Fixed foot of a six-axis robot arm beside a forging press. Datum: swing axis and floor face; x forward, z up, mm.

- Floor: eight M20 at (±155, ±190) and (±190, ±155).
- Swing reducer: sits at z 85 on a 140 spigot, with twelve M12 from below on radius 100, the first at 15°. Its case turns above z 95 within radius 155, its flange above z 149 within 178. Its grease drains down an 8 hole at (0, 90).
- A 60 cable tube turns in an 80 × 8 seal under the spigot. Seven leads, up to 20 thick, reach it from a connector panel at x −345 (six M6: y ±109; z 23, 79, 135). A clamp holds them at x −200 (two M6: y ±81, z 30).
- Battery cover at y 117: M5 at x −325 and −225, z 46 and 118.
- Swing stop: a lever 36 wide and 25 thick pivots at x −312, z 165, swings ±21° and brings 65 kN. A dog 38 across on the turret above strikes it, on radius 202 from z 166 up; the lever then bends up to 29° further.
- Brackets sweep past from z 199 up.
- Zero gauge: a 6 pin from the turret enters the top of the connector box, z 160, at (−205, 87).
- Tilting moment 10 kN m, swing torque 6 kN m.
- Water and scale fall in.
- 500 a year.

The foot has to carry the reducer, let the cables in beneath it and take the stop's blow. One sand casting in iron does all three, with a single core for the cable way from the connector box to the middle.

A 33 mm web carries the reducer, 30 mm thick under the screw heads. Its twelve screws each see 6,000 / (12 × 0.1) = 5 kN of shear, and their heads sit on milled spot faces. The worst floor screw sees about 6.5 kN from the tilting moment, little for an M20 in a foot faced to 23 mm.

The reducer stands in a well. Two slots of 30 × 16 mm drain it at z 80, 15 mm below the turning case, and a groove under the foot drains the cable room.

The stop block ends at z 192, 7 mm below the brackets. Its pocket is milled in two positions, at ±21°, so that the lever's flank and tail bear on iron and spare the pivot pin.

CAD program (build123d, mm):

```python
"""Base."""

import math
from dataclasses import dataclass
from functools import cache
from build123d import *

GAUGE_D = 6
STOCK = 3  # machining stock on castings
DRAFT = 1.5
LEAD = 0.6  # lead-in chamfer
PITCH = {3: 0.5, 4: 0.7, 5: 0.8, 6: 1, 8: 1.25, 10: 1.5, 12: 1.75, 16: 2, 20: 2.5}
CLEAR = {3: 3.4, 4: 4.5, 5: 5.5, 6: 6.6, 8: 9, 10: 11, 12: 13.5, 16: 18, 20: 22}
FOOT_W, FOOT_T, FOOT_FACE = 440, 25, 23
FOOT_BOLTS = [(i * a, j * b) for a, b in ((155, 190), (190, 155)) for i in (-1, 1) for j in (-1, 1)]
DRUM_R, DRUM_Z, COLLAR_R, COLLAR_Z = 190, 122, 177, 146
BASE_WEB = (55, 85)  # screw faces under the web that carries the reducer, and its upper face
BOX_X, BOX_W, BOX_Z = -345, 244, 160  # connector box
PANEL_Z = 79
PANEL_SCREWS = [(u, v) for u in (-109, 109) for v in (-56, 0, 56)]
HATCH_Y, HATCH_AT, HATCH_SIZE, BATTERY_WINDOW = 117, (-275, 82), (114, 102), (84, 88)  # the battery cover, in the side of the box
HATCH_SCREWS = [(u, v) for u in (-50, 50) for v in (-36, 36)]
TUNNEL_X = -200
CLAMP_Z = 30
CLAMP_SCREWS = [(-81, 0), (81, 0)]
SWING_DRAIN_R, SWING_DRAIN_Z = 90, 68
WELL_FLOOR_Z, WELL_DRAINS, WELL_DRAIN_Y = 80, (-50, 50), 138  # two slots let water and scale out of the well, 15 below the turning case
NOTCH_X, LOCATOR_X, WEEP_DEPTH = -140, 160, 0.8
LEVER_AT = (-312, 0)
LEVER_Z = 165
LEVER_W = 36
LEVER_SWING = 21
LEVER_PIN_D = 18
LEVER_TAIL = 26
LEVER_FULCRUM = 50
LEVER_BEND = 29
LEVER_SHANK_L = 20
STOP_BLOCK_X, STOP_BLOCK_W, STOP_BLOCK_Z = (-339, -222), 216, 192  # the forklift brackets pass 7 above it
SWING_GAUGE = (-87, -205)  # zero gauge hole, in the turret's own axes, a quarter turn from the foot's
SWING_BOLT_R = 100
SWING_PILOT = 140
AXES = {"X": (Vector(1, 0, 0), Vector(0, 1, 0), Vector(0, 0, 1)),
        "Y": (Vector(0, 1, 0), Vector(1, 0, 0), Vector(0, 0, 1)),
        "Z": (Vector(0, 0, 1), Vector(1, 0, 0), Vector(0, 1, 0))}


def way(side):
    return AXES[side[1]][0] * (1 if side[0] == "+" else -1)


def spots(side, level, pairs=((0, 0),)):
    """Points at a level along the side's axis; pairs give the two other coordinates in the order x, y, z."""
    normal, first, second = AXES[side[1]]
    return [normal * level + first * u + second * v for u, v in pairs]


def on(side, point):
    """The plane through a point that looks toward a side."""
    return Plane(point, x_dir=AXES[side[1]][1], z_dir=way(side))


def polar(radius, angle, centre=(0, 0)):
    return centre[0] + radius * math.cos(math.radians(angle)), centre[1] + radius * math.sin(math.radians(angle))


def ring(radius, angles, centre=(0, 0)):
    return [polar(radius, angle, centre) for angle in angles]


def about(centres, offsets):
    return [(x + u, y + v) for x, y in centres for u, v in offsets]


def evenly(count, first=0):
    return tuple(first + 360 * k / count for k in range(count))


def outline(points):
    """A face inside corners (u, v), or (u, v, radius) where the corner is rounded."""
    with BuildSketch() as sketch:
        with BuildLine():
            Polyline(*[p[:2] for p in points], close=True)
        make_face()
        for u, v, radius in (p for p in points if len(p) == 3):
            fillet(sketch.vertices().sort_by_distance((u, v, 0))[0], radius)
    return sketch.face()


def oblong(u0, u1, v0, v1, radius=0):
    return [(u, v, radius) if radius else (u, v) for u, v in ((u0, v0), (u1, v0), (u1, v1), (u0, v1))]


def window(centre, size, radius=2):
    (u, v), (w, h) = centre, size
    return oblong(u - w / 2, u + w / 2, v - h / 2, v + h / 2, radius)


def turned(profile, side="+Z", centre=(0, 0)):
    """A profile of (radius, height) revolved about a side's axis."""
    with BuildPart() as part:
        revolve(Plane.XZ * outline(profile), Axis.Z)
    return on(side, spots(side, 0, [centre])[0]) * part.part


def prism(points, axis, start, end, taper=0):
    """An outline across an axis, extruded from one level to another; taper narrows it toward the end."""
    plane = {"X": Plane.YZ.offset(start), "Y": Plane.XZ.offset(-start), "Z": Plane.XY.offset(start)}[axis]
    face, along = plane * (outline(points) if isinstance(points, list) else points), AXES[axis][0] * math.copysign(1, end - start)
    with BuildPart() as part:
        extrude(face if face.normal_at().dot(along) > 0 else -face, abs(end - start), taper=taper)
    return part.part


def block(points, axis, start, end, edge):
    """A drafted prism whose far edges are rounded."""
    with BuildPart() as part:
        add(prism(points, axis, start, end, DRAFT))
        fillet(part.faces().sort_by(Axis((0, 0, 0), AXES[axis][0]))[-1 if end > start else 0].edges(), edge)
    return part.part


@dataclass
class Seat:
    """A round face or bore, open toward a side. points: the middle of each floor; cored: the hole that is there before; boss: a spigot left standing."""
    what: str
    side: str
    points: list
    d: float
    high: float
    cored: float = 0
    boss: float = 0
    fit: bool = False
    lead: bool = True

    def shape(self):
        r, b = self.d / 2, self.boss / 2
        mouth = [(r, self.high - LEAD), (r + LEAD, self.high)] if self.fit and self.lead and not b else [(r, self.high)]
        middle = [(b - LEAD, self.high), (b, self.high - LEAD)] if self.fit and b else [(b, self.high)]
        return turned([(b, 0), (r, 0), *mouth, *middle])


@dataclass
class Flat:
    """A pad or pocket with round corners; turn: its angle about its middle."""
    what: str
    side: str
    points: list
    w: float
    h: float
    high: float
    corner: float = 8.5
    turn: float = 0

    def shape(self):
        with BuildPart() as part:
            with BuildSketch():
                if 2 * self.corner < self.h:
                    RectangleRounded(self.w, self.h, self.corner, rotation=self.turn)
                else:
                    SlotOverall(self.w, self.h, rotation=self.turn)
            extrude(amount=self.high)
        return part.part


@dataclass
class Holes:
    """Holes from points on a face. kind: drill, flat (for a square bottom), ream or tap; depth: of the full diameter or the thread, or the wall that they pass."""
    what: str
    side: str
    points: list
    d: float
    depth: float
    kind: str = "drill"
    through: bool = False
    fine: float = 0

    @property
    def pitch(self):
        return self.fine or PITCH[self.d]

    @property
    def drill(self):
        return self.d - self.pitch if self.kind == "tap" else self.d - 0.2 if self.kind == "ream" else self.d

    @property
    def drilled(self):
        return self.depth + (0 if self.through or self.kind in ("drill", "flat") else 3 * self.pitch if self.kind == "tap" else 1.5)

    def shape(self):
        r, core = self.d / 2, self.drill / 2
        if self.through or self.kind == "flat":
            return turned(oblong(0, r, -self.depth, 0))
        pilot = [(core, -self.depth), (core, -self.drilled)] if core < r else []
        return turned([(0, 0), (r, 0), (r, -self.depth), *pilot, (0, -self.drilled - core * math.tan(math.radians(20)))])


def cutters(feature):
    shape = feature.shape()
    return [on(feature.side, point) * shape for point in feature.points]


def machine(features):
    """Cuts a list of features from the part that is being built."""
    for feature in features:
        add(cutters(feature), mode=Mode.SUBTRACT)


def gauge_hole(axis, side, level, pair):
    return Holes(f"{axis} gauge hole", side, spots(side, level, [pair]), GAUGE_D, GAUGE_D, "ream")


SWING_BOLTS = ring(SWING_BOLT_R, evenly(12, 15))
SWING_DRAIN = spots("+Y", DRUM_R - 3, [(0, SWING_DRAIN_Z)])
BASE_CUTS = [
    Flat("mounting face", "-Z", spots("-Z", 0, [(-70, 0)]), 660, 520, STOCK, corner=40),
    Seat("reducer screw faces", "-Z", spots("-Z", BASE_WEB[0], SWING_BOLTS), 22, 4),
    Flat("weep groove", "-Z", spots("-Z", WEEP_DEPTH, [(0, 177)]), 96, 16, WEEP_DEPTH, corner=8, turn=90),  # lets water out of the harness room
    Flat("notch", "-Z", spots("-Z", 8, [(NOTCH_X, 2 - FOOT_W / 2)]), 26, 19, 8, corner=9.5),
    Seat("reducer face", "+Z", spots("+Z", BASE_WEB[1]), 256, STOCK, cored=70),
    Seat("reducer pilot", "+Z", spots("+Z", BASE_WEB[1] - 5), SWING_PILOT, 5, cored=70, fit=True),
    Seat("seal seat", "+Z", spots("+Z", BASE_WEB[1] - 14), 80, 9, cored=70, fit=True),
    Seat("foot screw faces", "+Z", spots("+Z", FOOT_FACE, FOOT_BOLTS), 40, STOCK),
    Holes("reducer screws", "+Z", spots("+Z", BASE_WEB[1], SWING_BOLTS), CLEAR[12], BASE_WEB[1] - BASE_WEB[0], through=True),
    Holes("foot screws", "-Z", spots("-Z", 0, FOOT_BOLTS), CLEAR[20], FOOT_T, through=True),
    Flat("panel face", "-X", spots("-X", BOX_X, [(0, PANEL_Z)]), 320, 240, 8, corner=40),
    Holes("panel screws", "-X", spots("-X", BOX_X, [(u, PANEL_Z + v) for u, v in PANEL_SCREWS]), 6, 12, "tap"),
    Holes("clamp screws", "-X", spots("-X", TUNNEL_X, about([(0, CLAMP_Z)], CLAMP_SCREWS)), 6, 12, "tap"),
    *(Flat("lever pocket", "+Z", spots("+Z", LEVER_Z, [polar((LEVER_FULCRUM - LEVER_TAIL) / 2, turn, LEVER_AT)]), LEVER_FULCRUM + LEVER_TAIL + LEVER_W, LEVER_W,
           STOP_BLOCK_Z - LEVER_Z, corner=10.5, turn=turn) for turn in (LEVER_SWING, -LEVER_SWING)),
    Holes("lever pin", "+Z", spots("+Z", LEVER_Z, [LEVER_AT]), LEVER_PIN_D - 2, LEVER_SHANK_L + 1, "ream"),
    gauge_hole("J1", "+Z", BOX_Z, (SWING_GAUGE[1], -SWING_GAUGE[0])),
    Holes("J1 drain hole", "+Z", spots("+Z", BASE_WEB[1], [(0, SWING_DRAIN_R)]), 8, BASE_WEB[1] - SWING_DRAIN_Z + 4),
    Seat("J1 drain face", "+Y", SWING_DRAIN, 17, 3),
    Holes("J1 drain port", "+Y", SWING_DRAIN, 10, 10, "tap", fine=1),
    Holes("J1 drain way", "+Y", SWING_DRAIN, 7.5, DRUM_R - 3 - SWING_DRAIN_R),
    Flat("well drains", "+Y", spots("+Y", WELL_DRAIN_Y, [(x, WELL_FLOOR_Z + 4) for x in WELL_DRAINS]), 30, 16, DRUM_R - WELL_DRAIN_Y, corner=8),
    Flat("battery cover face", "+Y", spots("+Y", HATCH_Y, [HATCH_AT]), HATCH_SIZE[0] + 4, HATCH_SIZE[1] + 4, BOX_W / 2 - HATCH_Y, corner=10.5),
    Holes("battery cover screws", "+Y", spots("+Y", HATCH_Y, about([HATCH_AT], HATCH_SCREWS)), 5, 10, "tap"),
]
BASE_JIG = [Holes("locating holes", "+Z", spots("+Z", FOOT_T, [(x, y) for x in (-105, 105) for y in (-205, 205)]), 8, FOOT_T + STOCK, through=True),
            Holes("hold-down holes", "+Z", spots("+Z", BASE_WEB[1] + STOCK, ring(82, evenly(6))), 8, BASE_WEB[1] - BASE_WEB[0] + 2 * STOCK, through=True)]


def stop_block_outline():
    """Its mouth opens from the two edges that the lever bends over."""
    (back, front), angle = STOP_BLOCK_X, LEVER_SWING + LEVER_BEND
    x, y = polar(LEVER_W / 2, LEVER_SWING + 90, polar(LEVER_FULCRUM, LEVER_SWING, LEVER_AT))
    half = [(back, 62, 8), (front - 36, STOP_BLOCK_W / 2, 8), (front, STOP_BLOCK_W / 2, 6), (front, y + (front - x) * math.tan(math.radians(angle)), 6), (*polar(-14, angle, (x, y)), 6)]
    return [(u, -v, radius) for u, v, radius in half] + half[::-1]


@cache
def base_skin():
    half = FOOT_W / 2
    with BuildPart() as part:
        add(block(oblong(-half, half, -half, half, 10), "Z", -STOCK, FOOT_T, 2))
        add(turned([(0, 10), (DRUM_R + 9, 10), (DRUM_R + 8, FOOT_T - 1), (DRUM_R, FOOT_T + 5, 8), (DRUM_R - 2, DRUM_Z, 6),
                    (COLLAR_R, DRUM_Z, 3), (COLLAR_R - 1, COLLAR_Z, 2), (0, COLLAR_Z)]))
        add(block(oblong(90, 206, -128, 128, 14), "Z", 10, 112, 6))
        fillet(part.edges(Select.NEW), 5)
        add(block(oblong(-230, -110, -116, 116, 14), "Z", 10, 118, 6))
        fillet(part.edges(Select.NEW), 5)
        add(block(oblong(BOX_X - 6, -186, -BOX_W / 2, BOX_W / 2, 9), "Z", -STOCK, BOX_Z, 4))
        add(block(oblong(LOCATOR_X - 12, LOCATOR_X + 12, -half - 7, 10 - half, 4), "Z", -STOCK, 14, 2))  # locating pad
        add(block(stop_block_outline(), "Z", BOX_Z - 8, STOP_BLOCK_Z, 2))
        fillet(part.edges(Select.NEW), 3)
        # the well for the reducer, with its raised face
        add(turned([(0, BASE_WEB[1] + STOCK), (122, BASE_WEB[1] + STOCK), (126, WELL_FLOOR_Z, 3), (159, WELL_FLOOR_Z, 6), (161.5, COLLAR_Z + 1), (0, COLLAR_Z + 1)]), mode=Mode.SUBTRACT)
    return part.part


@cache
def base_room():
    """The way of the harness from the connector box to the middle"""
    with BuildPart() as part:
        add(block(oblong(90, 182, -104, 104, 16), "Z", -20, BASE_WEB[0] - STOCK, 8))
        add(turned([(0, -20), (144, -20), (141, BASE_WEB[0] - STOCK, 10), (36, BASE_WEB[0] - STOCK, 8), (35, 100), (0, 100)]))
        add(prism(oblong(-70, 70, 10, 49, 12), "X", -210, -100))
        add(prism(oblong(-100, 100, 13, 130, 12), "X", BOX_X - 20, TUNNEL_X))
        add(prism(window(HATCH_AT, BATTERY_WINDOW, 6), "Y", 80, BOX_W / 2 + 4))
    return part.part


with BuildPart() as part:
    add(base_skin())
    add(base_room(), mode=Mode.SUBTRACT)
    machine(BASE_JIG + BASE_CUTS)

result = part.part
```
